- Floor tray of a 290 mm round robot vacuum; carries all its units. Dusty, sometimes damp floors.
- Datum: floor, body centre; front is −y.
- Shell: six screws at radius 116, angles −63°, 15°, 48° and mirrored, z 50.
- Wheel turret at (0, −95): sweeps radius 32 to z 28; 8 mm neck; washer top z 27.2; 3 N push at the floor.
- Gearbox above it: face z 38.5. Board: z 53.5.
- Brush units at (±105, −47): face z 17.8, spigot 10.2 mm.
- Fan at (0, 80): face z 36.5.
- Rear axles 3 x 26 at (±84, 57, 12); wheels 24 x 12.2.
- Mop plate at (0, 58.5): legs at x ±55; spring 6.5 mm.
- Bin's gasket at z 15.5, over a suction slot about 79 x 11.
- Rocker cut-out 19.2 x 13 at (−104, 0).
- Charging socket: M8 neck, 7.3 mm across its flats; seat at radius 141.1, angle 188°, z 29.5.
- Rubber scraper 72 x 10 x 1, glued in upright at y 10; lower edge 0.4 mm off the floor.
- Two side slides at most; 200,000 a year.

Nearly every unit stands on this piece, so one moulding should set all their positions. I mould it in ABS with 1.8 mm walls.

- The turret's well has a radius of 35.3 mm, which leaves about 3 mm round the wheels. Bosses above and below its roof lengthen the neck's bush to 7.6 mm, bored 8.3 mm for free running.
- Gearbox, board, brush units and fan stand on posts with cored 2 mm holes for tapping screws. The shell's six posts are hollow, so their screws enter from below.
- The suction slot ends in a lip 4.8 mm off the floor, while the main underside stays at 8 mm. A raised collar seats the bin's gasket.
- Each rear axle snaps past jaws 2.3 mm apart. Their barbs are formed through windows whose sides shut at 3 degrees, so they need no slides.
- The mop's legs slide in two sleeves, and a blind pocket holds its spring.

The model, in build123d:

```python
"""Base."""

import math
from build123d import *

WALL, THIN = 1.8, 1.5  # housings, inner mouldings
DRAFT, FINE, SHUT = 1, 0.7, 3  # degrees: walls; ribs, bosses and bores; faces on which the mould's halves shut
COVE = WALL / 2
PILOT = 2
CLEAR = 2.9
BOSS_D = 5.8
RUN = 0.2
LEAD = 0.3  # chamfer at the mouth of a bore
FAN_Y = 80
POST_R, POST_ANGLES, POST_Z = 116, (-63, 15, 48), 50  # shell screws, mirrored
BASE_Z, BASE_R, BASE_FLAT_R, BASE_KNEE_Z, BASE_TOP = 8, 141.6, 134, 14, 23
FLOOR_Z = BASE_Z + WALL
PAD_Z, PAD_Y, LIP_Z, BASE_GATE_Y = 6.4, 58.5, 4.8, 47
PAD_RIB_X, PAD_RIB_Y = 49, 29
SLOT_SIDE, COLLAR_SIDE = [(36.2, -5.5, 3.5), (31.5, -3.2, 5.5)], [(37.5, -5.5, 7), (33, -3.2, 9.3)]
SLOT_NOTCH_X, MOUND_Z, COLLAR_Z = 19.5, 12.4, 15.5
SCRAPER_Y, SCRAPER_SIZE, SCRAPER_TOP, SCRAPER_RIB = 10, (72, 10, 1), 10.4, 4.5
VENT_Y, VENTS, VENT_PITCH = 120, 9, 8  # exhaust
SWITCH_AT, SWITCH_CUT = (-104, 0, 13), (13, 19.2)  # 21 x 15 rocker
JACK_ANGLE, JACK_Z, JACK_R, JACK_PANEL = 188, 29.5, 141.1, 2.1  # 3.5 x 1.35 barrel socket, M8
REAR_X, REAR_Y, REAR_D, REAR_W, REAR_PIN, REAR_JAW = 84, 57, 24, 11, (3, 26), 7
JAW_X, JAW_W, JAW_TIP, JAW_WINDOW = REAR_PIN[1] / 2 - 2.1, 3.4, -3.6, REAR_JAW + 2.5  # heights from the rear axle
CLOTH_SIZE = (134, 80, 3)
CLOTH_T = 2
TAPE_T = 0.9
MOP_Z = CLOTH_T + 2 * TAPE_T
MOP_TOP = MOP_Z + 1.4
MOP_LEG_X = 55
MOP_LEG_W = 12
MOP_SLEEVE_Z = 14.5
SPRING_D = 6.5
SPRING_L = 14
TURRET_Y, TURRET_WELL_R, ROOF_Z = -95, 35.3, 30
TURRET_TOP = 26
NECK_D = 8
NECK_Z = 35.1
WASHER_T = 1.2
COLLAR_PLAY = 0.3
MODULE = 0.5
PINION_TEETH = 15
WHEEL_TEETH = 49
STAGE = MODULE * (PINION_TEETH + WHEEL_TEETH) / 2
GEARBOX_ANGLE = 40
GEARBOX_Z = 38.5
GEARBOX_SCREWS = [(-18.5, 0), (24, -18.5), (24, 18.5)]
MOTOR_FLATS = 15.1
MOTOR_L = 25
BRUSH_X = 105
BRUSH_Y = -47
BRUSH_WELL_R = 19
BRUSH_WELL_Z = 16
CASE_ANGLES = (230, -50)
CASE_Z = BRUSH_WELL_Z + WALL
WORM_Z = CASE_Z + THIN + MOTOR_FLATS / 2
CASE_SCREWS = [(0, 15.6), (30, -10.2)]
CASE_EAR_T = 2
POST_D = 7
FAN_Z = 36.5
FAN_SCREWS = [(-33.5, 7.5), (-19, -29.8), (40.6, -7)]
BOARD_Z = 53.5
BOARD_SCREWS = [(-22, 9), (18, -14)]
FORKS = [(-48.5, -58, 0, 3), (-48.5, -42, 0, 3), (-68, -30.5, 90, 3), (61, -64, 0, 2), (61, -44, 0, 2), (90, -10, 0, 2), (90, 8, 0, 2)]  # x, y, turn, prongs
FORK_PITCH = 5


def both_sides(side, *middle):
    """The arcs of one side, those on the centre line, and the mirrored side."""
    return [*side, *middle, *[(-x, y, r) for x, y, r in reversed(side)]]


def mirrored(x, y):
    return [(x, y), (-x, y)]


def polar(r, angle):
    return r * math.cos(math.radians(angle)), r * math.sin(math.radians(angle))


def outline(arcs, grow=0):
    """The face inside a belt that runs anticlockwise round arcs (x, y, radius); a negative radius is a hollow."""
    rounds = [(Vector(x, y), r + grow) for x, y, r in arcs]
    pairs = list(zip(rounds, rounds[1:] + rounds[:1]))
    normals = [math.degrees(math.atan2((b - a).Y, (b - a).X) - math.acos((p - q) / (b - a).length)) for (a, p), (b, q) in pairs]
    edges = []
    for ((a, p), (b, q)), arrive, leave in zip(pairs, normals, normals[1:] + normals[:1]):
        sweep = (leave - arrive) % 360 - 360 * (q < 0)
        arc = [b + Vector(polar(q, arrive + sweep * t)) for t in (0, 0.5, 1)]
        edges += [Edge.make_line(a + Vector(polar(p, arrive)), arc[0]), Edge.make_three_point_arc(*arc)]
    return Face(Wire(edges))


def rounded(w, l, r, grow=0):
    x, y = w / 2 - r, l / 2 - r
    return outline(both_sides([(x, -y, r), (x, y, r)]), grow) if r else Face.make_rect(w + 2 * grow, l + 2 * grow)


def at_height(shapes, z):
    return shapes.filter_by_position(Axis.Z, z - 0.01, z + 0.01)


def prism(face, z0, z1, draft=DRAFT, mode=Mode.ADD, corner=0):
    """Extrudes a face from z0 to z1, at each current location; it narrows toward z1 by the draft, and corner rounds its edge there."""
    solid = Solid.extrude(Pos(0, 0, z0) * face, (0, 0, z1 - z0))
    if draft:
        solid = solid.draft([f for f in solid.faces() if abs(f.normal_at().Z) < 0.5], Plane((0, 0, z0), z_dir=(0, 0, z1 - z0)), draft)
    add(solid.fillet(corner, at_height(solid.edges(), z1)) if corner else solid, mode=mode)


def pocket(face, z0, z1, draft=DRAFT, corner=0):
    prism(face, z0, z1, draft, Mode.SUBTRACT, corner)


def boss(d, z0, z1, draft=DRAFT, mode=Mode.ADD, corner=0):
    prism(Face(Wire.make_circle(d / 2)), z0, z1, draft, mode, corner)


def hole(d, z0, z1, draft=0, corner=0):
    boss(d, z0, z1, draft, Mode.SUBTRACT, corner)


def blend(z, radius):
    """Rounds the edges that the last feature has left at height z."""
    fillet(at_height(edges(Select.LAST), z), radius)


def pilot(mouth, end):
    """A cored hole for a tapping screw, with a lead-in."""
    way = math.copysign(1, end - mouth)
    turned((0, mouth), (PILOT / 2 + 0.25, mouth), (PILOT / 2 + 0.03, mouth + 0.4 * way), (PILOT / 2 + 0.03 - lean(abs(end - mouth), 0.6), end), (0, end), mode=Mode.SUBTRACT)


def bore(d, mouth, end, lead=LEAD, draft=0):
    """A hole for a shaft, with a lead-in; it narrows toward its end by the draft."""
    way = math.copysign(1, end - mouth)
    turned((0, mouth), (d / 2 + lead, mouth), (d / 2, mouth + lead * way), (d / 2 - lean(abs(end - mouth) - lead, draft), end), (0, end), mode=Mode.SUBTRACT)


def turned(*points, mode=Mode.ADD):
    """Revolves a profile of (radius, z) or (radius, z, fillet) about z, at each current location."""
    with BuildSketch(Plane.XZ, mode=Mode.PRIVATE) as profile:
        Polygon(*[p[:2] for p in points], align=None)
        for r, z, corner in (p for p in points if len(p) == 3):
            fillet(profile.vertices().sort_by_distance((r, z, 0))[0], corner)
    add(Solid.revolve(profile.sketch.face(), 360, Axis.Z), mode=mode)


def extruded(width, *points):
    """Extrudes a profile of (x, z) evenly along y, at each current location."""
    add(Solid.extrude(Face(Wire.make_polygon([(x, -width / 2, z) for x, z in points])), (0, width, 0)))


def tapered(width, root, tip, *points):
    """A catch, or the steel beside it: a profile of (x, z) whose width along y narrows from z = root toward z = tip by the shut-off's angle."""
    with BuildPart(mode=Mode.PRIVATE) as arm:
        extruded(2 * width, *points)
        prism(rounded(4 * max(abs(x) for x, _ in points), width, 0), root, tip, SHUT, Mode.INTERSECT)
    return arm.part


def lean(height, draft=DRAFT):
    return height * math.tan(math.radians(draft))


SLOT, COLLAR = both_sides(SLOT_SIDE), both_sides(COLLAR_SIDE)
POSTS = [place for angle in POST_ANGLES for place in mirrored(*polar(POST_R, angle))]
TURRET_AT = Pos(0, TURRET_Y)
FAN_AT = Pos(0, FAN_Y)
GEARBOX_AT = TURRET_AT * Rot(0, 0, GEARBOX_ANGLE)
DRIVE_AT = Pos(3 * STAGE, 0) * Rot(0, 0, 90)
CASES = [Pos(*place) * Rot(0, 0, angle) for place, angle in zip(mirrored(BRUSH_X, BRUSH_Y), CASE_ANGLES)]
JACK_AT = Rot(0, 0, JACK_ANGLE) * Pos(JACK_R, 0, JACK_Z) * Rot(0, 90, 0)
MOP_AT, MOP_LEGS = Pos(0, PAD_Y), [Rot(0, 0, turn) * Pos(MOP_LEG_X, 0) for turn in (0, 180)]
JAWS = [Pos(*wheel, REAR_D / 2) * Pos(*pair) * Rot(0, 0, 90) for wheel in mirrored(REAR_X, REAR_Y) for pair in mirrored(JAW_X, 0)]


def jaw_windows(foot):
    """The room between each pair of jaws, from a height up through the hood; the steel in it forms the barbs' upper side."""
    half = REAR_PIN[0] / 2 + 0.03
    window = tapered(JAW_W, JAW_WINDOW, JAW_TIP, (-half, foot), (half, foot), (half, JAW_WINDOW), (-half, JAW_WINDOW))
    return [place * window for place in JAWS]


roof, axle = ROOF_Z + WALL, REAR_D / 2
top_r = BASE_R + lean(BASE_TOP - BASE_KNEE_Z)
jaw = tapered(JAW_W, JAW_WINDOW, JAW_TIP, (1.53, REAR_JAW + 0.1), (1.53, -0.7), (1.15, -1.05), (1.15, -1.9), (1.6, JAW_TIP), (2.5, JAW_TIP), (2.7, REAR_JAW + 0.1))
with BuildPart() as base:
    turned((0, BASE_Z), (BASE_FLAT_R, BASE_Z, 4), (BASE_R, BASE_KNEE_Z, 2.5), (top_r, BASE_TOP), (top_r - WALL, BASE_TOP),
           (BASE_R - WALL, BASE_KNEE_Z + 0.9, COVE), (BASE_FLAT_R - 0.6, FLOOR_Z, 4 - WALL), (0, FLOOR_Z))
    # pad over the mop, with the pocket of its spring and the sleeves of its legs
    with Locations(MOP_AT):
        prism(rounded(*CLOTH_SIZE, 1.5), BASE_Z, PAD_Z, 20)
        blend(BASE_Z, COVE)
        pocket(rounded(*CLOTH_SIZE, 0.2), FLOOR_Z, PAD_Z + WALL, 20, COVE)
        boss(SPRING_D + 4, PAD_Z + WALL, MOP_TOP + SPRING_L + THIN)
        blend(PAD_Z + WALL, COVE)
        bore(SPRING_D + 1, PAD_Z, MOP_TOP + SPRING_L, 0.5, DRAFT)
        with Locations(*MOP_LEGS), Locations((-1.25, 0)):
            prism(rounded(3, MOP_LEG_W + 0.4, 0, THIN), PAD_Z + WALL, MOP_SLEEVE_Z)
            blend(PAD_Z + WALL, COVE)
            pocket(rounded(3, MOP_LEG_W + 0.4, 0), PAD_Z, MOP_SLEEVE_Z, FINE)
    with Locations((0, BASE_GATE_Y)):
        boss(4.6, PAD_Z, LIP_Z, 5)
    with Locations((0, PAD_RIB_Y)):
        prism(rounded(CLOTH_SIZE[0], 1.2, 0), PAD_Z + WALL, FLOOR_Z, 0)
    with Locations(*mirrored(PAD_RIB_X, PAD_RIB_Y - 7)):
        prism(rounded(1.2, 36, 0), PAD_Z + WALL, FLOOR_Z + 0.8, 0)
    # throat: a mound, a collar that seats the bin's gasket, and a lip near the floor
    prism(outline(COLLAR, 7.3), FLOOR_Z, MOUND_Z, 20)
    blend(FLOOR_Z, COVE)
    pocket(outline(COLLAR, 6.1), BASE_Z, MOUND_Z - WALL, 20, COVE)
    prism(outline(COLLAR, 1.9), MOUND_Z, COLLAR_Z, 3)
    blend(MOUND_Z, COVE / 2)
    loft([Pos(0, 0, FLOOR_Z - 1) * outline(SLOT, WALL), Pos(0, 0, MOUND_Z - WALL) * outline(SLOT, WALL + 0.8)], ruled=True)
    blend(MOUND_Z - WALL, COVE / 2)
    prism(outline(SLOT, WALL), FLOOR_Z - 1, LIP_Z)
    loft([Pos(0, 0, FLOOR_Z) * outline(SLOT), Pos(0, 0, COLLAR_Z) * outline(COLLAR)], ruled=True, mode=Mode.SUBTRACT)
    pocket(outline(SLOT), FLOOR_Z, LIP_Z, -DRAFT)
    with Locations(*mirrored(SLOT_NOTCH_X, SLOT_SIDE[0][1] + 2.15)):
        pocket(rounded(11, 12.7, 0), FLOOR_Z, LIP_Z, -DRAFT)
        pocket(rounded(11, 12.7, 0), FLOOR_Z, COLLAR_Z, -DRAFT)
    with Locations((0, SCRAPER_Y)):
        prism(rounded(SCRAPER_SIZE[0] + 3, SCRAPER_RIB, 0), MOUND_Z - WALL, SCRAPER_TOP - 3)
        pocket(rounded(SCRAPER_SIZE[0] + 0.4, SCRAPER_SIZE[2], 0), SCRAPER_TOP - 3, SCRAPER_TOP, 0)
    # turret well: the swivel's lower bush, a ring that centres the gearbox, bosses for gearbox and board
    with Locations(TURRET_AT):
        boss(2 * (TURRET_WELL_R + WALL), FLOOR_Z, roof, corner=COVE + WALL)
        blend(FLOOR_Z, COVE)
        hole(2 * TURRET_WELL_R, BASE_Z, ROOF_Z, DRAFT, COVE)
        boss(NECK_D + 4.4, ROOF_Z, TURRET_TOP + WASHER_T)
        blend(ROOF_Z, COVE)
        boss(NECK_D + 4.4, roof, NECK_Z - COLLAR_PLAY)
        blend(roof, COVE)
        turned((8.5, roof), (10.1, roof), (9.9, GEARBOX_Z), (9, GEARBOX_Z), (8.6, GEARBOX_Z - 0.4))
        blend(roof, COVE)
        bore(NECK_D + RUN + 0.1, TURRET_TOP + WASHER_T, NECK_Z, draft=FINE)
    with Locations(GEARBOX_AT), Locations(*GEARBOX_SCREWS):
        boss(BOSS_D + 0.2, roof, GEARBOX_Z, FINE)
        blend(roof, COVE / 2)
        pilot(GEARBOX_Z, roof - 0.6)
    with Locations(TURRET_AT), Locations(*BOARD_SCREWS):
        boss(BOSS_D + 0.2, roof, BOARD_Z, FINE)
        blend(roof, COVE)
        pilot(BOARD_Z, BOARD_Z - 8)
        hole(3.2, ROOF_Z, BOARD_Z - 9.2, FINE)
    # brush wells, posts of the brush cases, hollow of the main switch
    with Locations(*CASES):
        boss(2 * (BRUSH_WELL_R + WALL), FLOOR_Z, CASE_Z, 10, corner=COVE + WALL)
        blend(FLOOR_Z, COVE)
        with Locations(*CASE_SCREWS):
            boss(BOSS_D + 0.3, FLOOR_Z, WORM_Z - CASE_EAR_T, FINE)
        hole(2 * BRUSH_WELL_R + 0.6, BASE_Z, BRUSH_WELL_Z, 10, COVE)
        hole(POST_D + 3.4, BRUSH_WELL_Z, CASE_Z)
        for place, z in zip(CASE_SCREWS, (CASE_Z - 0.9, FLOOR_Z)):
            with Locations(place):
                pilot(WORM_Z - CASE_EAR_T, z)
    with Locations(SWITCH_AT[:2]):
        prism(rounded(*SWITCH_CUT, 1, 3.5 + WALL), FLOOR_Z, SWITCH_AT[2] + WALL, 5, corner=COVE + WALL)
        blend(FLOOR_Z, COVE)
        pocket(rounded(*SWITCH_CUT, 1, 3.6), BASE_Z, SWITCH_AT[2], 5, COVE)
        pocket(rounded(SWITCH_CUT[0], SWITCH_CUT[1] + 0.2, 0), SWITCH_AT[2], SWITCH_AT[2] + WALL, 0)
    # rear wheel hoods; each axle bears in two notches and snaps between two pairs of jaws
    with Locations(*mirrored(REAR_X, REAR_Y)):
        turned((0, BASE_Z), (0, BASE_Z - 1), (16, BASE_Z - 1), (18.5, BASE_Z))
        prism(rounded(REAR_W + 2, REAR_D + 3, 1.4, WALL), FLOOR_Z, REAR_D + 1.5 + WALL, corner=COVE + WALL)
        blend(FLOOR_Z, COVE)
        prism(rounded(REAR_PIN[1] + 1, 7.8, 0, THIN), FLOOR_Z, axle + REAR_JAW + THIN)
        pocket(rounded(REAR_W + 2.2, REAR_D + 3.2, 1.4), BASE_Z - 1, REAR_D + 1.5, corner=COVE)
        with Locations(*mirrored(JAW_X, 0)):
            pocket(rounded(5.2, 7.8, 0), BASE_Z - 1, axle + REAR_JAW)
    for x in (REAR_X, -REAR_X):
        with BuildSketch(Plane.YZ.offset(x)):
            with Locations((REAR_Y, axle)):
                Circle(REAR_PIN[0] / 2 + 0.02)
                Polygon((-REAR_PIN[0] / 2 - 0.02, 0), (-1.8, -5), (1.8, -5), (REAR_PIN[0] / 2 + 0.02, 0), align=None)
        extrude(amount=REAR_PIN[1] / 2 - 3, both=True, mode=Mode.SUBTRACT)
    with Locations(*JAWS), PolarLocations(0, 2):
        add(jaw)
    add(jaw_windows(REAR_JAW), mode=Mode.SUBTRACT)
    # hollow posts for shell and fan, ribs under the two upright motors
    with Locations(*POSTS):
        boss(10.2, FLOOR_Z, POST_Z + 1)
        blend(FLOOR_Z, COVE)
        hole(BOSS_D + 0.8, POST_Z + 1, POST_Z, 15)  # centres the shell's boss
        hole(7.2, BASE_Z, POST_Z - 2, DRAFT)
        hole(CLEAR, POST_Z - 2, POST_Z)
    with Locations(FAN_AT), Locations(*FAN_SCREWS):
        boss(8, PAD_Z + WALL, FAN_Z)
        blend(PAD_Z + WALL, COVE)
        hole(5, PAD_Z, FAN_Z - 7.5, DRAFT)
        pilot(FAN_Z, FAN_Z - 7.5)
    for place, floor, z in ((FAN_AT * Rot(0, 0, 90), PAD_Z + WALL, FAN_Z), (GEARBOX_AT * DRIVE_AT, FLOOR_Z, GEARBOX_Z)):
        with Locations(place), Locations((0, 5.2), (0, -5.2)):
            prism(rounded(8, 1.4, 0), floor, z - MOTOR_L)
    # wire forks, exhaust slots, and the tab that holds the charging socket by its flats
    for x, y, turn, prongs in FORKS:
        with Locations(Pos(x, y) * Rot(0, 0, turn)), GridLocations(FORK_PITCH, 0, prongs, 1):
            prism(rounded(1.5, 4, 0), FLOOR_Z, FLOOR_Z + 6)
    with Locations((0, VENT_Y)), GridLocations(VENT_PITCH, 0, VENTS, 1):
        pocket(rounded(3, 16, 1.4), BASE_Z, FLOOR_Z, 0)
    with Locations(Rot(0, 0, JACK_ANGLE) * Pos(JACK_R - JACK_PANEL / 2, 0)):
        prism(rounded(JACK_PANEL + 0.2, 16, 0), BASE_KNEE_Z + 0.1, JACK_Z + 6.5, FINE)
    with BuildSketch(Plane(JACK_AT)):
        Circle(4.1)
        Rectangle(8, 20, align=(Align.MAX, Align.CENTER))
        Polygon((5, -3.66), (5, 3.66), (-8, 3.8), (-8, -3.8), align=None, mode=Mode.INTERSECT)
    extrude(amount=3, both=True, mode=Mode.SUBTRACT)

result = base.part
```
